- Debris basket of a pool robot: 3.5 litres, 10 N of wet debris, lifted with 50 N. Holds back 0.15 mm grit at 12 m³/h. 30,000 a year.
- Datum, mm: x from centre plane, y from front axle, z from floor.
- Well: x ±120, rear wall y 290. Under it a pump barrel, radius 43, its axis rising 22° rearward through y 246, z 114. Rests at x ±90, y 104–120, z 111.
- Door: closes the front at y 52, z 50–222; turns 100° on 6 mm pins at x ±105.5, y 58, z 42.5. Its catch, 24 wide, passes over the roof at z 229 and hooks behind y 68.
- Handle: feet at x ±66, y 112, z 229; 2.9 mm screws.
- Lid posts end at x ±88, y 112, z 227.5 and keep the basket from rising.

Volume and cloth area decide the shape. The floor rises at 22 degrees, 0.4 mm above the barrel, so no height is wasted. The width goes from 226 mm in front to 208 behind. That leaves 4.2 litres inside 2.5 mm walls.

Roof, floor and sides are lattices with 34 windows, about 0.078 m² in all. At 12 m³/h water passes at 43 mm/s, slow enough not to clog at once. The four cloths are laid in the mould and polypropylene is injected round them. There is no glued edge for grit to pass, and they lie flush inside, so debris slides out.

The front is fully open: the long core leaves that way, and so does the debris. Ears under the floor take the hinge pins, with a heel that stops the door at 100 degrees. A bridge on the roof holds its catch.

Handle bosses stand on the roof at z 229. Two cross ribs beside them spread the lift and end under the lid's posts, with 0.5 mm of play.

CAD program (build123d, mm):

```python
"""Filter cage."""

import functools
import math
from build123d import *

CUT = Mode.SUBTRACT
SIDES = (1, -1)
DRAFT = math.tan(math.radians(1))
SLIGHT = math.tan(math.radians(0.6))  # bores
HINGE_PIN = 6
FORK_HALF = 7
DOOR_Y = (24, 52)
CAGE = [(52, 222), (52, 50), (76, 51), (87, 111), (124, 111.5), (284, 176.2), (283, 212)]
CAGE_HALF, CAGE_WALL, MESH_T = (113, 104), 2.5, 0.3
HANDLE_X = 66
HANDLE_Y = 112
HANDLE_Z = 229
PIVOT_X, PIVOT_Y, PIVOT_Z, KNUCKLE_R, DOOR_OPEN = 105.5, 58, 42.5, 5.5, 100  # the door's hinge
TONGUE_Z = 229
TONGUE_HALF = 12
BRIDGE_Y = (60, 68)


def both(half):
    """A closed outline from its right half."""
    return [*half, *[(-p[0], *p[1:]) for p in half[::-1] if p[0]]]


def outline(corners, grow=0.0):
    """A closed wire through corners (u, v) or (u, v, radius), moved outward by grow."""
    points = [Vector(*c[:2]) for c in corners]
    hand = math.copysign(1, sum(a.cross(b).Z for a, b in zip(points, points[1:] + points[:1])))
    bends = []
    for k, corner in enumerate(corners):
        a, b = (points[k] - points[k - 1]).normalized(), (points[(k + 1) % len(points)] - points[k]).normalized()
        p = points[k] + Vector(a.Y + b.Y, -a.X - b.X) * (hand * grow / (1 + a.dot(b)))
        turn = math.atan2(a.cross(b).Z, a.dot(b)) * hand
        r = max(corner[2] + math.copysign(1, turn) * grow, 0.3) if len(corner) > 2 and corner[2] else 0
        run = r * math.tan(abs(turn) / 2)
        bends.append((p - a * run, p + (b - a).normalized() * (r / math.cos(turn / 2) - r), p + b * run) if r else (p,))
    edges = []
    for bend, following in zip(bends, bends[1:] + bends[:1]):
        edges += [Edge.make_three_point_arc(*bend)] if len(bend) > 1 else []
        edges.append(Edge.make_line(bend[-1], following[0]))
    return Wire(edges)


def oblong(u0, u1, v0, v1, r=0):
    return [(u0, v0, r), (u1, v0, r), (u1, v1, r), (u0, v1, r)]


def tapered(corners, w0, w1, grow0=0.0, grow1=0.0, on=Plane.XY):
    """A drafted prism from w0 to w1 along the plane's normal; its outline grows by grow0 and grow1 at the two ends."""
    if grow0 == grow1:
        return Solid.extrude(Face(on.offset(w0) * outline(corners, grow0)), on.z_dir * (w1 - w0))
    return Solid.make_loft([on.offset(w) * outline(corners, g) for w, g in ((w0, grow0), (w1, grow1))], ruled=True)


def post(u, v, w0, w1, d, draft=0.0, on=Plane.XY):
    """A round boss or hole of diameter d at w0, which widens by draft a side toward w1."""
    base = Plane(on.from_local_coords((u, v, w0)), on.x_dir, on.z_dir * math.copysign(1, w1 - w0))
    length = abs(w1 - w0)
    return Solid.make_cone(d / 2, d / 2 + draft * length, length, base) if draft else Solid.make_cylinder(d / 2, length, base)


def pilot(u, v, mouth, end, d, on=Plane.XY):
    """A cored hole that is d across at its middle and narrows from its mouth."""
    return post(u, v, mouth, end, d + abs(end - mouth) * SLIGHT, -SLIGHT, on)


def pair_of(shape):
    return [shape, shape.mirror(Plane.YZ)]


def cage_shape(wall=0, ahead=0):
    plan = both([(cage_half(20) - wall, 20), (cage_half(300) - wall, 300)])
    side = [(CAGE[0][0] - wall - ahead, CAGE[0][1] + 0.043 * ahead), (CAGE[1][0] - wall - ahead, CAGE[1][1] - 0.043 * ahead), *CAGE[2:]]
    return tapered(side, -130, 130, -wall, -wall, Plane.YZ) & tapered(plan, 20, 240)


def cage_half(y):
    return CAGE_HALF[0] + (CAGE_HALF[1] - CAGE_HALF[0]) * (y - CAGE[0][0]) / (CAGE[-1][0] - CAGE[0][0])


def cage_windows():
    """The openings in roof and floor, and those in the sides."""
    columns = [(x, x + 43) for x in (-96.5, -46.5, 3.5, 53.5)]
    roof = [tapered(oblong(*u, *v, 3), 203, 230) for u in columns for v in ((72, 104), (120, 168), (175, 221), (228, 274))]
    floor = [tapered(oblong(*u, *v, 3), 100, 190) for u in columns for v in ((132, 175), (182, 225), (232, 274))]
    panes = [[(65, 212, 3), (65, 120, 3), (112, 121, 3), (112, 210, 3)], [(119, 210, 3), (119, 121, 3), (190, 149, 3), (190, 207, 3)], [(197, 207, 3), (197, 152, 3), (272, 182, 3), (272, 204, 3)]]
    return roof + floor, [tapered(pane, -130, 130, on=Plane.YZ) for pane in panes]


def pivot_bore(x0, x1):
    return pilot(PIVOT_Y, PIVOT_Z, PIVOT_X + x0, PIVOT_X + x1, HINGE_PIN + 0.3, Plane.YZ)


def cage_ear():
    """Hangs under the floor; the open door comes against its heel."""
    r, wall, turn = KNUCKLE_R, PIVOT_Y - DOOR_Y[1], math.radians(DOOR_OPEN)
    heel = [(t * math.sin(turn) - wall * math.cos(turn), -t * math.cos(turn) - wall * math.sin(turn)) for t in (5, 9)]
    side = [(-r - 0.2, 9), (-r, -r, r - 0.1), (1, -r), *heel, (heel[1][0] + 1, 9)]
    cheeks = [(PIVOT_X + 0.3, 36), (PIVOT_X + FORK_HALF - 0.1, 36), (PIVOT_X + FORK_HALF, 52), (PIVOT_X + 0.1, 52)]
    return tapered([(PIVOT_Y + y, PIVOT_Z + z, *r) for y, z, *r in side], 0, 130, on=Plane.YZ) & tapered(cheeks, -100, 0, on=Plane.XZ)


def bridge_way():
    """The way of the door's tongue under the bridge, with its lead-in."""
    (front, top), rear = CAGE[0], BRIDGE_Y[1]
    return Solid.make_loft([Plane.XZ.offset(-y) * outline(oblong(-half, half, low, high)) for y, half, low, high in ((front, TONGUE_HALF + 1.2, top, TONGUE_Z + 4.4), (rear, TONGUE_HALF + 0.5, top + 0.2, TONGUE_Z + 0.4))], ruled=True)


@functools.cache
def make_cage():
    """Moulded over its four cloths, which lie flush with its inside."""
    (front, top), half = CAGE[0], TONGUE_HALF + 3.5
    with BuildPart() as cage:
        add(cage_shape())
        add([post(s * HANDLE_X, HANDLE_Y, HANDLE_Z, top - 4, 7.5, DRAFT) for s in SIDES])
        add(tapered([(front, top - 2), (front, top), (BRIDGE_Y[1], top + 0.2), (BRIDGE_Y[1], top - 2)], -half, half, on=Plane.YZ))
        add(tapered(oblong(-half, half, *BRIDGE_Y), top - 1, TONGUE_Z + 4.2, 0, -0.12))
        add(pair_of(cage_ear()))
        add([Solid.make_loft([Plane.XY.offset(z) * outline(oblong(-u, u, y - t, y + t)) for z, u, t in ((top - 4.5, 106, 1.2), (HANDLE_Z - 2, 96, 0.9))]) for y in (HANDLE_Y - 4, HANDLE_Y + 4)])
        add([cage_shape(CAGE_WALL, 5), bridge_way(), *pair_of(pivot_bore(FORK_HALF + 1, -1))], mode=CUT)
        for shapes in (*cage_windows(), cloths()):
            add(shapes, mode=CUT)
        add([pilot(s * HANDLE_X, HANDLE_Y, HANDLE_Z + 1, HANDLE_Z - 10.6, 2.3) for s in SIDES], mode=CUT)
    return cage.part


def mesh_panel(k):
    """The plane and outline of the cloth on the cage's roof, floor or side."""
    face = max((f for f in cage_shape(CAGE_WALL, 5).faces() if f.normal_at().dot(Vector(((0, 0, 1), (0, 0, -1), (1, 0, 0))[k])) > 0.9), key=lambda f: f.area)
    outline_inside = face.outer_wire().offset_2d(-1, Kind.INTERSECTION)
    plane = Plane(face.center(), Vector(0, 1, 0) - face.normal_at() * face.normal_at().Y, -face.normal_at()).offset(-MESH_T)
    corners = [plane.to_local_coords(e @ 0) for e in outline_inside.order_edges()]
    front = plane.to_local_coords(Vector(0, CAGE[0][0] + 9, plane.origin.Z)).X
    return plane, [(max(p.X, front), p.Y, 1.5) for p in corners]


def cloths():
    roof, floor, side = [tapered(corners, 0, MESH_T, on=plane) for plane, corners in map(mesh_panel, range(3))]
    return [roof, floor, *pair_of(side)]


result = make_cage()
```
